Please design the lid of a lamp tower on a laboratory instrument. Take the middle of the opening, level with the top edges of the front and rear panels, as the datum.

The panels are 6 thick with outer faces 30 in front of and behind the middle; the lid lies on their edges. Two side walls, 60 wide, rise past it with inner faces 174 apart. The rear panel has two countersunk M3 holes, 60 either side of the middle and 5 below the datum. The front panel must come off without touching the lid. A lamp Ø66 hangs inside, its top 5 below the datum, reaching from the front to 4 behind the middle.

The lid is touchable metal near mains parts, so it needs an M4 earth screw underneath, 10 forward of the middle and 45 toward the operator. Nothing may show on top. It carries no load beyond a resting hand.

The lid can be held only from the rear panel, so it needs something for those two screws to enter. A lug along its rear underside does this: 10 mm deep and 14 mm long, bearing on the panel's inner face. It ends 6 mm behind the lamp. Two M3 threads, 7.5 mm deep, lie at its mid-height.

Lid and lug are milled in one from aluminium 6061-T6 flat bar, 65 x 25 mm. The plate is 60 mm long, flush with the walls, and 173.6 mm wide, which leaves 0.2 mm a side to drop it in. At 8 mm thick it takes a blind M4 earth thread, 5.3 mm deep with its core hole at 6.4, and 1.6 mm of metal stays above.

The two long top edges are rounded to 2 mm. The earth point is masked when the piece is anodised.

The model, in build123d:

```python
"""Tower cap."""

from types import SimpleNamespace as Sizes
from build123d import *

END_X, END_L = 245, 60  # middle of the tower, from the middle of the instrument's base, and its length
BASE_W = 190
SIDE_T = 8  # thickness of a side wall
SIDE_Y = BASE_W / 2 - SIDE_T  # inner face of a side wall, from the middle
EDGE_TAP = 7.5
LOOSE = 0.4
TOWER_PANEL_T = 6
CAP_T, CAP_R = 8, 2
CAP_LUG_L, CAP_LUG_H, CAP_SCREW_Y = 14, 10, 60
WALL_BOND = Sizes(x=235, y=-45, z=200, screw=6, tap=5.3, core=6.4)  # blind earth thread under the lid: x from the middle of the base, y, and the depths of thread and core hole; z and screw are not used here
PITCH = {2: 0.4, 2.5: 0.45, 3: 0.5, 4: 0.7, 5: 0.8, 6: 1, 8: 1.25}
UP = (0, 0, 1)
DOWN = (0, 0, -1)
RIGHT = (1, 0, 0)
BOTH = (-1, 1)
UNDER = (Align.CENTER, Align.CENTER, Align.MAX)


def at(point, out=UP, x_dir=None):
    return Plane(origin=point, x_dir=x_dir, z_dir=out).location


def span(size):
    return size if isinstance(size, tuple) else (-size / 2, size / 2)


def block(x, y, z, mode=Mode.ADD):
    """A box; each size is (from, to), or a length about zero."""
    (x0, x1), (y0, y1), (z0, z1) = (sorted(span(size)) for size in (x, y, z))
    with Locations((x0, y0, z0)):
        Box(x1 - x0, y1 - y0, z1 - z0, align=Align.MIN, mode=mode)


def drill(places, out, d, depth):
    with Locations(*[at(p, out) for p in places]):
        Cylinder(d / 2, depth, align=UNDER, mode=Mode.SUBTRACT)


def tap(places, out, m, depth):
    """Blind threads; the core hole goes two pitches deeper."""
    drill(places, out, m, depth)
    drill(places, out, m - PITCH[m], depth + 2 * PITCH[m])


def earth_thread(place, out):
    """It ends short of the lid's top."""
    drill([place], out, 4, WALL_BOND.tap)
    drill([place], out, 4 - PITCH[4], WALL_BOND.core)


inner = END_L / 2 - TOWER_PANEL_T
with BuildPart() as cap:
    block(END_L, 2 * SIDE_Y - LOOSE, (0, CAP_T))
    fillet(cap.edges().filter_by(Axis.Y).group_by(Axis.Z)[-1], CAP_R)
    block((inner - CAP_LUG_L, inner), 2 * SIDE_Y - LOOSE, (-CAP_LUG_H, 0))
    tap([(inner, j * CAP_SCREW_Y, -CAP_LUG_H / 2) for j in BOTH], RIGHT, 3, EDGE_TAP)
    earth_thread((WALL_BOND.x - END_X, WALL_BOND.y, 0), DOWN)

result = cap.part
```
